Between the copper and the earthed iron of a 325 V servo motor, every one of the 12 winding slots needs an insulating lining, so 120,000 are used a year. The stack is 18.2 mm long; measured from the motor axis, a slot has a 1.4 mm mouth at 10 mm, tooth tips 0.5 mm thick at the mouth, flanks parallel to the neighbouring 2.6 mm teeth, which stand 30° apart, and a floor of two flats, each square to its tooth and 15.25 mm out, which meet at 15.79 mm in the middle of the slot, with 0.2 mm corner radii. The undersides of the tips slope outward and meet the flanks 10.85 mm from the axis, measured along the tooth. At each end a moulded insulator has a recess 0.9 mm deep to take and be centred by the lining, which then holds 108 turns of 0.22 mm wire from each neighbouring tooth, at an estimated 105 °C, before everything is cast in resin.

Any thickness here is taken from the copper, so the liner is a single 0.2 mm film. PET creases well and is good for about 130 °C, which leaves some 25 K above the expected winding temperature. A flat blank is cut and creased over a hot form.

The film follows the slot from one tooth tip round to the other. Its two edges turn in under the tips as lips, so that the winding needle cannot push it out through the mouth, which stays open. The creases have a 0.2 mm inside radius.

It is 19.8 mm long and stands 0.8 mm out of the stack at each end. That keeps the wire away from the sharp edge of the end sheets, and the projecting ends centre the moulded insulators, with 0.1 mm left at the bottom of their recesses.

CAD program (CadQuery, mm):

```python
"""Slot liner. Insulating film, creased to line one slot, with a lip under each tooth tip."""

import math
import cadquery as cq

TEETH = 12
STACK_BORE = 20
STACK_H = 18.2
TOOTH_W = 2.6
TOOTH_NECK = 10.85
TOOTH_ROOT = 15.25
TIP_T = 0.5
SLOT_MOUTH = 1.4
HALF_PITCH = 180 / TEETH
LINER_T, LINER_R, LINER_OUT = 0.2, 0.2, 0.8  # the liners stand out of the stack, and their ends lie in the resin


def slot_outline():
    """One winding slot, centred on +x."""
    tip = STACK_BORE / 2 + TIP_T
    c, s = math.cos(math.radians(HALF_PITCH)), math.sin(math.radians(HALF_PITCH))
    flank = [(x * c + TOOTH_W / 2 * s, x * s - TOOTH_W / 2 * c) for x in (TOOTH_NECK, TOOTH_ROOT)]
    half = [(STACK_BORE / 2 - TIP_T, SLOT_MOUTH / 2), (tip, SLOT_MOUTH / 2), *flank]
    return [*((x, -y) for x, y in half), (TOOTH_ROOT / c, 0), *half[::-1]]


def liner_line(inset):
    """The corners of a slot liner's face that lies so far off the iron, from one tooth tip round to the other."""
    corners = [cq.Vector(x, y) for x, y in slot_outline()[1:-1]]
    along = [(b - a).normalized() for a, b in zip(corners, corners[1:])]
    inward = [cq.Vector(-d.y, d.x) for d in along]
    return [
        p + (m + n) * (inset / (1 + m.dot(n)))
        for p, m, n in zip(corners, inward[:1] + inward, inward + inward[-1:])
    ]


def creases(line):
    """Picks the upright edges at the inner corners of a liner line."""
    return lambda e: any(math.hypot(e.Center().x - p.x, e.Center().y - p.y) < 0.01 for p in line[1:-1])


outside, inside = liner_line(0), liner_line(LINER_T)
liner = (
    cq.Workplane("XY")
    .polyline(outside + inside[::-1])
    .close()
    .extrude(STACK_H + 2 * LINER_OUT)
    .edges("|Z")
    .filter(creases(outside))
    .fillet(LINER_R + LINER_T)
    .edges("|Z")
    .filter(creases(inside))
    .fillet(LINER_R)
)

result = liner
```
